This housing holds the motor of a robot's shoulder drive, between a gear reducer in front and a brake behind. Depths are measured back from the reducer's rear face.

- Reducer: 110 mm across. Eight M4 screws on a 102 mm circle, the first at 22.5°, pass through reducer and housing into the arm's link, whose face is 5 mm back and whose bore is 92.05 mm. Two M2.5 screws on the same circle, at 90°, close the unit for bench runs.
- Front bearing plate: 87 mm, sunk 3 mm.
- Stator: 85 x 13 mm, bonded, rear face at 22.5 mm; its windings end at 28 mm. Air gap to the rotor 0.6 mm.
- Rear bearing: 32 x 7 mm, rear face at 36.5 mm.
- Brake: seats at 33.5 mm, 38 mm pilot 4.5 mm deep, three M3 on a 60 mm circle at 20°; three more for the board at 60°. A 3 mm motor lead passes 30 mm out at 0°.
- Output torque 204 Nm at 100:1. 200 a year.

The 204 Nm never enters the barrel: the M4 screws clamp reducer, collar and link together. The housing itself holds only the motor's 204 / (100 x 0.7) = 2.9 Nm, as the reducer passes on about 70%, and the brake, so it can be thin. What matters is the 0.6 mm air gap. Stator bore and bearing seat must share one axis, so all seats are bored in one chucking on the lathe.

6061 turns well and leads the stator's heat into the link. A 5 mm collar, 110 mm across, lies between reducer and link. Behind it the barrel is 92 mm outside and 85.05 mm inside, a 3.5 mm wall, with a shoulder on which the stator stops.

The rear wall is 5 mm, enough for M3 threads. The bearing reaches past it, so a boss 38 mm wide and 4 mm high surrounds the seat and also centres the brake. A lip reaches 1.2 mm inward to stop the bearing. Bolt circle and rear holes follow on the mill and in a jig, then it is anodised.

The model, in CadQuery:

```python
"""Large housing. z = 0 is the drive's output face, 38 mm in front of the reducer's rear face; the housing lies toward -z."""

import cadquery as cq

LEAD_IN = 0.5
BRAKE_TURN = 20
TIE_M = 2.5
CLEAR = 4.5  # M4

od, body, motor = 110, 92, 85
length, flange, lug = 34, 4, 5
mount_pcd, n = 102, 8
stack, coils, rim, web, back = 13, 24, 2.2, 3, 5
bearing = (20, 32, 7)
board_pcd, board_m = 60, 3
lead = (30, 0)
boss = (38, 4)

z_back = -flange - length  # the reducer's rear face
seat = -z_back + lug  # from the output face to the mounting face
z_coils = z_back - web - 1
z_stack = z_coils - (coils + stack) / 2  # the stack's rear face
z_wall = z_coils - coils - 0.5
z_rear = z_wall - back
z_front_bearing = z_back - web
z_rear_bearing = z_rear - boss[1] + 1


def chamfered(profile):
    """Corners (r, z) or (r, z, chamfer), with the chamfers worked out."""
    points = []
    for before, corner, after in zip([profile[-1], *profile], profile, [*profile[1:], profile[0]]):
        if len(corner) == 2:
            points.append(corner)
            continue
        here = cq.Vector(*corner[:2])
        for other in (before, after):
            way = (cq.Vector(*other[:2]) - here).normalized()
            points.append((here + way * corner[2]).toTuple()[:2])
    return points


bore = motor / 2 + 0.025
seat_r, lip_r, e = bearing[1] / 2, bearing[1] / 2 - 1.2, LEAD_IN
boss_r, z_boss = boss[0] / 2, z_rear - boss[1]

profile = [
    (bore + 1, z_back, 0.3),
    (od / 2, z_back, 0.3),
    (od / 2, -seat, 0.3),
    (body / 2, -seat),
    (body / 2, z_rear, e),
    (boss_r, z_rear),
    (boss_r, z_boss, e),
    (lip_r, z_boss),
    (lip_r, z_rear_bearing),
    (seat_r, z_rear_bearing),
    (seat_r, z_wall, 0.3),
    (motor / 2 - rim, z_wall),
    (motor / 2 - rim, z_stack),
    (bore, z_stack),
    (bore, z_front_bearing, 0.3),
    (bore + 1, z_front_bearing),
]
housing = cq.Workplane("XZ").polyline(chamfered(profile)).close().revolve(360, (0, 0), (0, 1))

# mounting and tie holes through the flange
front = cq.Workplane("XY", origin=(0, 0, z_back))
housing = (
    housing
    .cut(front.polarArray(mount_pcd / 2, 180 / n, 360, n).circle(CLEAR / 2).extrude(-lug))
    .cut(front.pushPoints([(0, mount_pcd / 2), (0, -mount_pcd / 2)]).circle(TIE_M / 2).extrude(-lug))
)

# board screws, brake screws and the lead's hole through the rear wall
for start in (60, BRAKE_TURN):
    screws = (
        cq.Workplane("XY", origin=(0, 0, z_rear))
        .polarArray(board_pcd / 2, start, 360, 3)
        .circle(board_m / 2)
        .extrude(back)
    )
    housing = housing.cut(screws)
housing = housing.cut(cq.Workplane("XY", origin=(*lead, z_rear)).circle(4.2 / 2).extrude(back))

result = housing
```
